A mains outlet's two pin holes must stay shut until both pins of a plug arrive together. The holes are 5.5 mm across, 9.5 mm either side of the outlet's axis. Below them, a deck carries a fixed 3 mm pivot on that axis; the underside of the outlet's floor is 8.2 mm above the deck.

Your part may turn 40° inside a radius of 14.4 mm. Around its closed position the deck has a step 0.85 mm high, meant to catch it if a single probe tips it over. A plug held up to 5° askew should still open it.

A torsion spring, 4.5 mm outside and 3.8 mm high, sits on the pivot and returns it with about 6 N mm. Its moving leg needs a place to push. Pins are 4.0 to 4.8 mm thick; Europlug pins stand a little closer than 19 mm. The part must be V0 and slide easily on metal pins. We use 160,000 a year.

Two pins should turn the part and one should only tip it, so it has two opposite arms on a central keel. PA6 V0 slides well on metal, and a straight-pull mould makes it.

Each arm has a ramp under its hole, from 5.6 to 12.6 mm out, sloping at 34°. A pin slides down it up to a friction of tan 34° = 0.67, less what the keel's drag takes. The ramps rise square to the line of the pins, so closer pins meet them at the same height.

The keel is 2 mm high and 1.2 mm wide. One probe rocks the part about 8.5°, until an arm, 14 mm out, rests on the deck behind the step. Level, it passes 1.15 mm above the step, which leaves room for a plug held askew. The bore widens from 3.2 to 3.7 mm up the hub, so the pivot does not stop the rocking.

Nibs beside the hub take the spring's leg. The ramps are hollow behind, for even walls.

CAD program (CadQuery, mm):

```python
"""Shutter. Both ramps rise square to the line of the pins, so pins of any spacing meet them at one height.

z = 0 is the underside of the arms, 2 mm above the deck; x runs through the pin holes.
"""

from math import radians, sqrt, tan
import cadquery as cq

DRAFT = 0.5
SEAM = 0.1
PLASTIC = 1.5
THIN = 1.2
GAP = 0.3
SHUTTER_R = 14
SHUTTER_HEIGHT = 4
ARM_ROOT = 4.4
TOE = 3
HEEL = 4.4
RAMP_START, RAMP_END, RAMP_ANGLE, RAMP_LAND = 5.6, 12.6, 34, 0.5
HUB_T, KEEL_HEIGHT, PIVOT_D, NIB_X = 1.8, 2, 3, 2.9
SPRING_R = 2
SPRING_WIRE = 0.5
SPRING_OUTSIDE = SPRING_R + SPRING_WIRE / 2


def ramp_core():
    """The hollow behind the ramp on the +x side."""
    high = SHUTTER_HEIGHT - PLASTIC
    back = HEEL - THIN
    return (
        cq.Workplane("YZ")
        .workplane(offset=RAMP_START)
        .polyline([(back - high / tan(radians(RAMP_ANGLE)), 0), (back, 0), (back, high)])
        .close()
        .extrude(RAMP_END - RAMP_START - PLASTIC)
    )


run = (SHUTTER_HEIGHT - RAMP_LAND) / tan(radians(RAMP_ANGLE))

arm = (
    cq.Workplane("XY")
    .moveTo(NIB_X, -TOE)
    .lineTo(sqrt(SHUTTER_R**2 - TOE**2), -TOE)
    .threePointArc((SHUTTER_R, 0), (sqrt(SHUTTER_R**2 - HEEL**2), HEEL))
    .lineTo(ARM_ROOT, HEEL)
    .lineTo(ARM_ROOT, -SPRING_OUTSIDE)
    .lineTo(NIB_X, -SPRING_OUTSIDE)  # the spring's leg bears on either nib
    .close()
    .extrude(SHUTTER_HEIGHT, taper=DRAFT)
)
# A ramp under each pin hole, between two rims
ramp = (
    cq.Workplane("YZ")
    .workplane(offset=RAMP_START)
    .polyline([(-TOE, RAMP_LAND), (run - TOE, SHUTTER_HEIGHT), (-TOE, SHUTTER_HEIGHT)])
    .close()
    .extrude(RAMP_END - RAMP_START)
)
arm = arm.cut(ramp).cut(ramp_core())

# The hub turns and rocks on its keel, round the pivot
hub = cq.Workplane("XY").rect(2 * RAMP_START, 2 * TOE).extrude(HUB_T, taper=DRAFT)
keel = cq.Workplane("XY").rect(THIN, 2 * TOE).extrude(-KEEL_HEIGHT)
pivot = (
    cq.Workplane("XZ")
    .polyline(
        [
            (0, -KEEL_HEIGHT),
            (PIVOT_D / 2 + SEAM, -KEEL_HEIGHT),
            (PIVOT_D / 2 + SEAM, 0),
            (PIVOT_D / 2 + GAP + SEAM / 2, HUB_T),
            (0, HUB_T),
        ]
    )
    .close()
    .revolve(360, (0, 0, 0), (0, 1, 0))
)

result = (
    arm.union(arm.rotate((0, 0, 0), (0, 0, 1), 180))
    .union(hub)
    .union(keel)
    .cut(pivot)
)
```
